Inside an actuator, a ball nut pushes a hollow rod along a tube. This part joins nut to rod and is the piston that runs in the tube.

Heights from the upper face of the nut's flange:
- Nut: body 94.95 mm across and 145 mm long; flange 125 mm across, drilled to suit this part for M8 screws of grade 12.9 on a 109 mm circle. Grease enters the body at 85 mm, from a groove all round it; its flush M8 x 1 nipples screw into this part.
- Rod: 107.9 by 82.55 mm, lower end at 400 mm.
- Tube: 127 mm bore. Bought guide bands, 25 mm wide and 1.5 mm thick.
- Outer stop: a 124 by 109 mm buffer meets this part at 425 mm. The rod's bush is then centred 78 mm further up.
- The tube's grease port lies 22.5° to one side or the other, by the hand of the leg.
- A 63 mm screw enters the rod at 1 m/s; its air must escape above the bands.
- 150 kN push, 80 kN pull with 354 N m of twist, 3 kN m of bending. Twelve a year.

The nut's flange must not slip while the leg pulls. Twelve M8 screws at 21 kN leave 252 − 80 = 172 kN of clamping, and 172,000 × 0.1 × 0.0545 = 940 N m holds 354. Six would hold only 250.

The body is S355, since it is welded to the rod, and turned to 125 mm, 1 mm clear of the tube. Its two band grooves sit low, at 30 and 190 mm. At the outer stop the upper band is still 300 mm from the bush, so 3 kN m loads each with 10 kN.

The rod stands in a socket 25 mm deep, on a shoulder that takes the push. The weakest section under the push, at the twelve tapped holes, bears 150,000 / 4,580 = 33 MPa.

The weld round the socket's mouth takes the pull. A fillet on the end face would meet the buffer, whose bore clears the rod by just 0.5 mm, and in a plain 1 mm chamfer the weld would bear 236 MPa from the pull alone. So the mouth has a 5 mm bevel at 45°, which the weld fills, and the weld is dressed flush. It bears 80,000 / (π × 107.9 × 5) = 47 MPa from the pull, and 49 MPa from the 2.2 kN m of bending that reach it.

Two grease holes at 85 mm, 22.5° either side, suit legs of both hands. Four 8 mm vents at 228 mm, above the bands, pass the screw's air at about 16 m/s.

The model, in OpenSCAD:

```openscad
// Nut carrier.

$fn = 96;

PITCH = 1.25;  // of M8
LEAD_IN = 1;
HALF_STROKE = 800;
CLOCK = 22.5;  // the tube's grease port lies so far to one side or the other, by the hand of the leg
TUBE_FROM = 500;
MOUTH = 2770;
GLAND_L = 120;
BUFFER_T = 40;
FOOT_BUFFER_T = 60;
BREATHER_ANGLES = [45, 135, 225, 315];
STROKE_ENDS = [TUBE_FROM + FOOT_BUFFER_T, MOUTH - GLAND_L - BUFFER_T];
GREASE_ANGLE = 90;
ROD_D = 107.9;
PISTON_Z = STROKE_ENDS[0] + HALF_STROKE;
PISTON_TOP = STROKE_ENDS[1] - HALF_STROKE;
NUT_D = 95;
NUT_L = 148;
NUT_FLANGE = 25;
NUT_PCD = 109;
NUT_BOLTS = 12;
NUT_THREAD = 17;
PISTON_D = 125;
CARRIER_L = PISTON_TOP - PISTON_Z - NUT_FLANGE;
CARRIER_STEP = 260;
CARRIER_TOP_D = PISTON_D - 2;
CARRIER_BORE = 88.9;
CARRIER_EDGE = 1.5;
STEP_EDGE = (PISTON_D - CARRIER_TOP_D) / 4;
SOCKET_L = 25;
SOCKET_D = ROD_D + 0.1;
BAND_SEAT = 123.7;
BAND_W = 25;
BAND_Z = [30, 190];
ROD_BEVEL = 5;
NUT_GREASE_Z = 110;  // of the groove round the nut, from its lower face
ROD_VENT_Z = 228;  // the hollow rod breathes through the carrier into the tube above the bands
ROD_VENT_D = 8;

eps = 0.01;

// Half the section of the carrier: (radius, z) up the outside, then down the bore.
module profile() {
    polygon([
        [PISTON_D / 2 - CARRIER_EDGE, 0],
        [PISTON_D / 2, CARRIER_EDGE],
        for (z = BAND_Z) each [
            [PISTON_D / 2, z],
            [BAND_SEAT / 2, z],
            [BAND_SEAT / 2, z + BAND_W],
            [PISTON_D / 2, z + BAND_W]
        ],
        [PISTON_D / 2, CARRIER_STEP - STEP_EDGE],
        [PISTON_D / 2 - STEP_EDGE, CARRIER_STEP],
        [CARRIER_TOP_D / 2, CARRIER_STEP],
        [CARRIER_TOP_D / 2, CARRIER_L - CARRIER_EDGE],
        [CARRIER_TOP_D / 2 - CARRIER_EDGE, CARRIER_L],

        [SOCKET_D / 2 + LEAD_IN, CARRIER_L],
        [SOCKET_D / 2, CARRIER_L - LEAD_IN],
        [SOCKET_D / 2, CARRIER_L - SOCKET_L],
        [CARRIER_BORE / 2 + LEAD_IN, CARRIER_L - SOCKET_L],
        [CARRIER_BORE / 2, CARRIER_L - SOCKET_L - LEAD_IN],
        [CARRIER_BORE / 2, NUT_L + LEAD_IN],
        [CARRIER_BORE / 2 + LEAD_IN, NUT_L],
        [NUT_D / 2, NUT_L],
        [NUT_D / 2, LEAD_IN],
        [NUT_D / 2 + LEAD_IN, 0]
    ]);
}

// The rod's weld fills it, and is dressed flush for the buffer.
module rod_groove() {
    polygon([
        [ROD_D / 2, CARRIER_L - ROD_BEVEL],
        [ROD_D / 2 + ROD_BEVEL + eps, CARRIER_L + eps],
        [ROD_D / 2, CARRIER_L + eps]
    ]);
}

// A hole from z = 0 upward.
module drill(diameter, depth) {
    translate([0, 0, -eps])
        cylinder(d = diameter, h = depth + eps);
}

function core_size(thread, pitch) = round(10 * (thread - pitch + 0.01)) / 10;

// A blind thread, drilled three pitches deeper.
module tap(thread, pitch, depth) {
    drill(thread, depth);
    drill(core_size(thread, pitch), depth + 3 * pitch);
}

// Places round a cylinder, drilled inward.
module from_side(radius, z, angles) {
    for (angle = angles)
        rotate([0, 0, angle])
            translate([radius, 0, z])
                rotate([0, -90, 0])
                    children();
}

difference() {
    rotate_extrude($fn = 240)
        difference() {
            profile();
            rod_groove();
        }

    for (k = [0 : NUT_BOLTS - 1])
        rotate([0, 0, 360 * k / NUT_BOLTS])
            translate([NUT_PCD / 2, 0, 0])
                tap(8, PITCH, NUT_THREAD);

    // one serves a left leg, the other a right
    from_side(PISTON_D / 2, NUT_GREASE_Z - NUT_FLANGE, [GREASE_ANGLE - CLOCK, GREASE_ANGLE + CLOCK])
        drill(8, 20);

    from_side(PISTON_D / 2, ROD_VENT_Z, BREATHER_ANGLES)
        drill(ROD_VENT_D, 25);
}
```
